Job: brace the two side cheeks of a robot's swivelling yoke at the front, and carry two pads on which the upper arm rests during shipping.

Heights are from the top of the yoke's floor, widths from its centre line. The wall stands on the floor and is welded to it. The cheeks' inner faces are at ±130 mm, and their front edges lie 165 mm ahead of the swivel axis. Each acetal pad is 54 mm wide, 34 mm high and 32 mm deep, centred at ±75 mm, with its top at 191 mm and its front 172 mm ahead of the axis. It takes two M6 screws 28 mm apart, on a line 152.5 mm ahead of the axis.

Laid down for shipping, the arm fills the space above the pads. Its buffers reach 101 mm from the centre line and down to 206 mm. The two pads then carry about 5.5 kN together. The arm is only 144 mm wide over them and slopes about 12° down to the front, so it bears on their inner front corners. In work the cheeks are loaded sideways at every swing. One per robot, 150 robots a year.

The pads' tops are fixed at 191 mm and the pads are 34 mm high, so the wall needs two ledges at 157 mm. A single 25 mm plate gives both: its upper edge is the ledge and its ends weld to the cheeks. I laser-cut it from S235, 260 mm wide to fill the gap.

Beside each cheek a strip rises to 233 mm for a longer weld and a stiffer corner. The strips start 103 mm from the centre, 2 mm clear of the arm's buffers. Between the ledges the plate is cut down to 78 mm.

Four M6 holes, 14 mm deep, are tapped into the ledges on the plate's mid-plane. Spread over 2 × 54 × 25 mm of edge, the shipping load would be only 2 MPa. But the arm bears on the pads' front corners, 7 mm ahead of the plate, so the pressure peaks at the ledges' front edges. The acetal yields there at about 70 MPa, well before the steel at 235 MPa. Each pad is also tipped forward by 2.75 kN × 7 mm = 19 N m, which pulls about 1.5 kN on its two screws, 12.5 mm behind that edge. M6 screws hold several times that.

The part in build123d (millimetres):

```python
"""Front wall, drawn lying flat: x runs across the yoke from its centre line, y up from the top of its floor,
z forward from the wall's rear face, which stands 140 mm ahead of the swivel axis."""

import math
from typing import NamedTuple
from build123d import *

CHEEK_X = 130
WALL_T, WALL_STEPS = 25, ((48, 78), (103, 157), (CHEEK_X, 233))
PAD_X = 75
PAD_PITCH = 28
G_EIGHTH = 9.73  # G1/8 pipe thread
SLOT_RUN = 1  # a dowel that only clocks stands in a slot so much longer than wide
DRESSED_EDGE = 0.3
PITCH = {3: 0.5, 4: 0.7, 5: 0.8, 6: 1, 8: 1.25, 10: 1.5, 12: 1.75, 16: 2, 20: 2.5, G_EIGHTH: 0.907}
UP = (0, 0, 1)


def polar(length, degrees):
    return length * math.cos(math.radians(degrees)), length * math.sin(math.radians(degrees))


class Holes(NamedTuple):
    """Like holes: their mouths, the way out of the metal, diameter and depth. Threads are drawn at the major diameter."""
    at: list
    d: float
    deep: float
    kind: str = "drilled"  # drilled, tapped, reamed, bored (a seat), milled, slotted, or cut by the laser
    out: tuple = UP
    blind: bool = False
    sink: tuple = ()  # counterbore: diameter, depth
    cone: float = 0  # countersink or lead-in: diameter
    pitch: float = 0  # if not coarse

    @property
    def lead(self):
        return self.pitch or PITCH[self.d]

    @property
    def drill_d(self):
        return {"tapped": lambda: round((self.d - self.lead) * 10 + 0.01) / 10, "reamed": lambda: self.d - 0.2}.get(self.kind, lambda: self.d)()

    @property
    def drill_deep(self):
        return self.deep + (3 * self.lead if self.kind == "tapped" else 2 if self.kind == "reamed" else 0) * self.blind

    def places(self, lift=0):
        """Where the screws' heads bear."""
        return [Plane(origin=p, z_dir=self.out).location * Pos(0, 0, lift - (self.sink[1] if self.sink else 0)) for p in self.at]

    def slot(self, width):
        """The outline of a slotted hole, in the plane of its mouth."""
        (x, y, z), = self.at
        with BuildSketch(Plane(origin=(x, y, z), x_dir=(x, y, 0), z_dir=self.out)) as mouth:
            SlotCenterToCenter(SLOT_RUN, width)
        return mouth.sketch

    def cutter(self):
        r, core = self.d / 2, self.drill_d / 2
        mouth = self.sink[0] / 2 if self.sink else r
        side = [(self.cone / 2, 0), (mouth, mouth - self.cone / 2)] if self.cone else [(mouth, 0)]
        if self.sink:
            side += [(mouth, -self.sink[1]), (r, -self.sink[1])]
        side.append((r, -self.deep))
        pointed = self.blind and self.kind in ("drilled", "tapped", "reamed")
        if pointed and core < r:
            side += [(core, -self.deep), (core, -self.drill_deep)]
        tip = -self.drill_deep - core * math.tan(math.radians(20)) * pointed
        return Solid.revolve(Face(Wire.make_polygon([(x, 0, z) for x, z in [(0, 0), *side, (0, tip)]])), 360, Axis.Z)


def drill(*rows):
    """Cuts rows of holes from the part that is being built."""
    for row in rows:
        if row.kind == "slotted":
            extrude(row.slot(row.d), -row.deep, mode=Mode.SUBTRACT)
            extrude(row.slot(row.cone), (row.d - row.cone) / 2, taper=45, mode=Mode.SUBTRACT)
        else:
            with Locations(*[Plane(origin=p, z_dir=row.out).location for p in row.at]):
                add(row.cutter(), mode=Mode.SUBTRACT)


def outline(*points):
    """A face through corners (x, y) or (x, y, radius), anticlockwise."""
    with BuildSketch() as sketch:
        Polygon(*[p[:2] for p in points], align=None)
        for x, y, radius in [p for p in points if len(p) == 3]:
            fillet(sketch.vertices().sort_by_distance((x, y, 0))[0], radius)
    return sketch.sketch


def plate(face, thickness, windows=(), holes=(), edge=0):
    with BuildPart() as piece:
        extrude(face, thickness, dir=UP)
        for opening in windows:
            extrude(opening, thickness, dir=UP, mode=Mode.SUBTRACT)
        if edge:
            chamfer(piece.faces().filter_by(Plane.XY).edges(), edge)
        drill(*holes)
    return piece.part


WALL_HOLES = [Holes([(side * PAD_X + x, WALL_STEPS[1][1], WALL_T / 2) for side in (-1, 1) for x in (-PAD_PITCH / 2, PAD_PITCH / 2)], 6, 14, "tapped", (0, 1, 0), True)]


def side(y, z, angle=0, x=0):
    """A side plane: its z is the robot's x, its x runs at angle above the robot's y."""
    return Plane(origin=(x, y, z), x_dir=(0, *polar(1, angle)), z_dir=(1, 0, 0)).location


def lift(z):
    return Pos(0, 0, z)


(notch, low), (step, middle), (edge, high) = WALL_STEPS
half = [(edge, 0), (edge, high), (step, high), (step, middle), (notch, middle), (notch, low, 4)]

result = plate(outline(*half, *[(-x, *rest) for x, *rest in reversed(half)]), WALL_T, holes=WALL_HOLES, edge=DRESSED_EDGE)
```
